A thyristor's load cable needs a connection point on top of its sealed case, at 99 A RMS.

Datum: the glass surface, on the axis of a Kovar tube that rises from it. The tube is 4.0 mm outside and ends at z = 2.2 mm. The terminal is brazed to it and must close it gas-tight. A copper pin, 3.2 mm in diameter, comes up through the tube and ends at about z = 7.5; it has to be connected after the case is shut, with no heat.

The cable's lug is held by an M5 bolt and may pull upwards with 39 N. Nothing may pass z = 26. The live cap's edge is a circle of 8.2 mm radius at z = 2.8, centred at x = 1, y = -1.4; leave 3 mm of air. A trigger tag, 2.3 mm across, stands at x = 1, y = -4.8; leave 1.2 mm for tooling. The glass must not be strained. We build 50,000 a year.

One piece of OFHC copper with a blind bore closes the tube with no seam to leak. It is cold-formed from wire, and its solid end is pinched flat and drilled.

The mouth, 4.1 mm in bore, overlaps the tube by 1.2 mm and stops 1.0 mm above the glass, so the copper shrinks on the tube and not on the seal. At 4.9 mm outside, it stays 4.0 mm from the cap.

Crimping grips the pin cold. It leaves a stem of 4.3 x 4.2 mm over 4.8 mm of length, with 17 % less copper section than before. The jaws have 1.6 mm beside the tag.

The lug is 7.5 x 1.5 mm with a 5.3 mm hole, and its top is at z = 20.3. Beside the hole 2.8 mm² remain, so a central pull of 39 N gives 14 MPa. Brazing leaves the copper soft: about 6 N sideways at the tip bends the lug, so it must be held while bolting.

CAD program (build123d, mm):

```python
"""Cathode terminal. A socket, a stem crimped on the lead, and a solid lug. Its origin lies 18.8 below the glass surface, on the tube's axis."""

from build123d import *

EYELET_D = 4
EYELET_TOP_Z = 21
BRAZE_PLAY = 0.1  # on the diameter
SOCKET_Z = 19.8  # its mouth is brazed over the eyelet's end, clear of the glass
BARREL_D, BARREL_BORE, BARREL_TOP_Z = 4.9, 3.5, 21.6  # the stem where it isn't crimped
STEM_W, STEM_T = 4.3, 4.2  # crimped: 17 % less section than barrel and lead had
STEM_Z, RAMP_Z, CREASE_Z, LUG_TOP_Z = 22.3, 27.1, 29.3, 39.1
GRIP_D = 2.9  # the lead as crimped
BORE_TOP_Z, BORE_POINT = 27.4, 0.7  # stays clear of the lead while the cap is welded down
LUG_W, LUG_T = 7.5, 1.5
LUG_HOLE, LUG_HOLE_Z = 5.3, 34.7  # ISO 273 fine, for an M5 bolt
STEM = [(BARREL_TOP_Z, STEM_W, STEM_T), (RAMP_Z, STEM_W, STEM_T)]
RAMP = [STEM[-1], (28.2, 4.9, 3.2), (CREASE_Z, 5.7, LUG_T)]
LUG = [RAMP[-1], (31.5, 6.9, LUG_T), (LUG_HOLE_Z, LUG_W, LUG_T), (LUG_TOP_Z, 7, LUG_T)]
SOCKET_D = EYELET_D + BRAZE_PLAY


def turned(outline):
    """A solid of revolution from its half section, given as (radius, level)."""
    with BuildPart() as solid:
        with BuildSketch(Plane.XZ):
            Polygon(*outline, align=None)
        revolve(axis=Axis.Z)
    return solid.part


def pressed(rows):
    """A solid through round-ended sections, each given as (level, width, thickness)."""
    with BuildPart() as solid:
        for z, width, thickness in rows:
            with BuildSketch(Plane.XY.offset(z)):
                SlotOverall(width, thickness)
        loft()
    return solid.part


def socket_outline():
    """Half section of the terminal's mouth, from the bore round to the outside."""
    bore, socket, barrel = BARREL_BORE / 2, SOCKET_D / 2, BARREL_D / 2
    return [(bore, EYELET_TOP_Z), (socket, EYELET_TOP_Z), (socket, SOCKET_Z), (barrel, SOCKET_Z)]


bore, grip = BARREL_BORE / 2, GRIP_D / 2
with BuildPart() as terminal:
    for rows in (STEM, RAMP, LUG):
        add(pressed(rows))
    add(turned([*socket_outline(), (BARREL_D / 2, BARREL_TOP_Z), (SOCKET_D / 2, STEM_Z), (grip, STEM_Z)]))
    add(turned([(0, EYELET_TOP_Z), (bore, EYELET_TOP_Z), (bore, BARREL_TOP_Z), (grip, STEM_Z),
                (grip, BORE_TOP_Z), (0, BORE_TOP_Z + BORE_POINT)]), mode=Mode.SUBTRACT)
    with Locations(Plane.XZ * Pos(0, LUG_HOLE_Z)):
        Hole(LUG_HOLE / 2)

result = terminal.part
```
